A long cleaning brush turns on a short shaft at each end of its tube. One design must serve both ends. Distances run outward from the tube's end (mm).

- Plug, glued in the tube and round the shaft: bore 15.1, from −28 to 3. A 5 mm cross hole passes tube and plug at −8.
- Self-aligning bearing, bore 15: from 4 to 23 at the driven end, with its balls at 17; 12 to 31 at the other. It must slide on by hand.
- Belt pulley, bore 15, driven end only: from 33 to 60, with an M5 set screw at 37.
- Belt pull: 200 N at 50.5. Torque: up to 2.7 N·m, both ways.
- 195 rpm, outdoors in dust and dew.
- 3,000 a year, both ends together.

One plain shaft covers both ends if it is long enough for the pulley. It runs from −28, the plug's full depth, to 56, which leaves 23 mm inside the pulley; 84 mm in all.

The diameter is ground to 14.98 mm, so bearing and pulley slide on with little play. The belt bends the shaft with 200 N × 33.5 mm = 6.7 N·m at the bearing, or 20 MPa, so 15 mm is ample. Stainless 303 keeps the bearing from rusting onto it.

A flat over the last 26 mm, 14 mm across, gives the pulley's set screw a seat that carries torque, and keeps its burr out of the bore when the pulley is pulled off.

At −8 a 5 mm cross hole takes a spring pin through tube, plug and shaft. At 2.7 N·m the pin sees about 180 N where it enters the shaft. Both ends are chamfered 0.5 mm.

The model, in build123d:

```python
"""Brush stub."""

from build123d import *

SHAFT_D = 15
SHAFT_CHAMFER = 0.5
CORE_PLUG_L = 28
PIN_D, PIN_IN, STUB_D, STUB_L, STUB_FLAT, STUB_FLAT_L = 5, 8, 14.98, 84, 14, 26
BASE = (Align.CENTER, Align.CENTER, Align.MIN)
HANG = (Align.CENTER, Align.CENTER, Align.MAX)

with BuildPart() as stub:
    with Locations((0, 0, -CORE_PLUG_L)):
        Cylinder(STUB_D / 2, STUB_L, align=BASE)
    chamfer(stub.edges().filter_by(GeomType.CIRCLE), SHAFT_CHAMFER)
    with Locations((STUB_FLAT, 0, STUB_L - CORE_PLUG_L)):
        Box(SHAFT_D, SHAFT_D, STUB_FLAT_L, align=HANG, mode=Mode.SUBTRACT)
    with Locations(Pos(0, 0, -PIN_IN) * Rot(90, 0, 0)):
        Hole(PIN_D / 2)

result = stub.part
```
